Farmers fill a drone's 10 litre spray tank through a threaded neck, many times a day and in gloves. Design the cap for it. Heights are from the neck's upper end.

- The neck has an external thread M60 x 4, which runs from its end to 12 mm below. A flange of 70 mm diameter lies 18 mm below the end.
- A foam ring, 59.5 mm outside, 46 mm inside and 3 mm thick, seals on the neck's end and is to be squeezed to 2.1 mm.
- A snap-in valve lets air in as the tank empties. It needs a 5 mm hole in a wall 3 mm thick, at the centre.
- The cap must come off in three turns at most.
- It must not leak when the liquid sloshes.
- It meets crop chemicals and sun. Demand is 200 a year.

Polypropylene stands up to crop chemicals, but the plain grade turns brittle in the sun, so the bar must be of a light-stabilised one. At 200 a year a mould with an unscrewing core would not pay, so the cap is turned from bar.

The top is 3 mm thick with a 5 mm hole, as the valve asks. The cap is 17 mm high. With the ring squeezed to 2.1 mm its rim hangs 11.9 mm below the neck's end, about 6 mm clear of the flange, so the seal and not the flange stops it.

The thread is 8 mm long, two full turns. To come off, the rim has to rise 11.9 mm, and 11.9 / 4 is just under three turns. Above the thread a relief 6 mm long and 60.6 mm wide gives the threading tool room to run out and holds the foam ring centred.

The outside is 70 mm, the same as the neck's flange: it leaves a 5 mm wall over the thread and gives a gloved hand a large grip. The upper edge has a 2 mm chamfer.

The model, in OpenSCAD:

```openscad
// Filler cap.

$fn = 96;

NECK_THREAD = 60;
LID_D = 70;
LID_H = 17;
LID_TOP = 3;
LID_VENT = 5;
LID_RELIEF = 6;

// Knurled, with the seat of the vent valve in its top; the knurl and the thread are not drawn.
// z = 0 is the rim, 11.9 below the neck's end once the cap is shut.
module filler_cap() {
    deep = LID_H - LID_TOP;
    crest = NECK_THREAD / 2;
    rotate_extrude()
        polygon([
            [crest, 0],
            [LID_D / 2, 0],
            [LID_D / 2, LID_H - 2],
            [LID_D / 2 - 2, LID_H],
            [LID_VENT / 2, LID_H],
            [LID_VENT / 2, deep],
            [crest + 0.3, deep],
            [crest + 0.3, deep - LID_RELIEF],
            [crest, deep - LID_RELIEF]
        ]);
}

filler_cap();
```
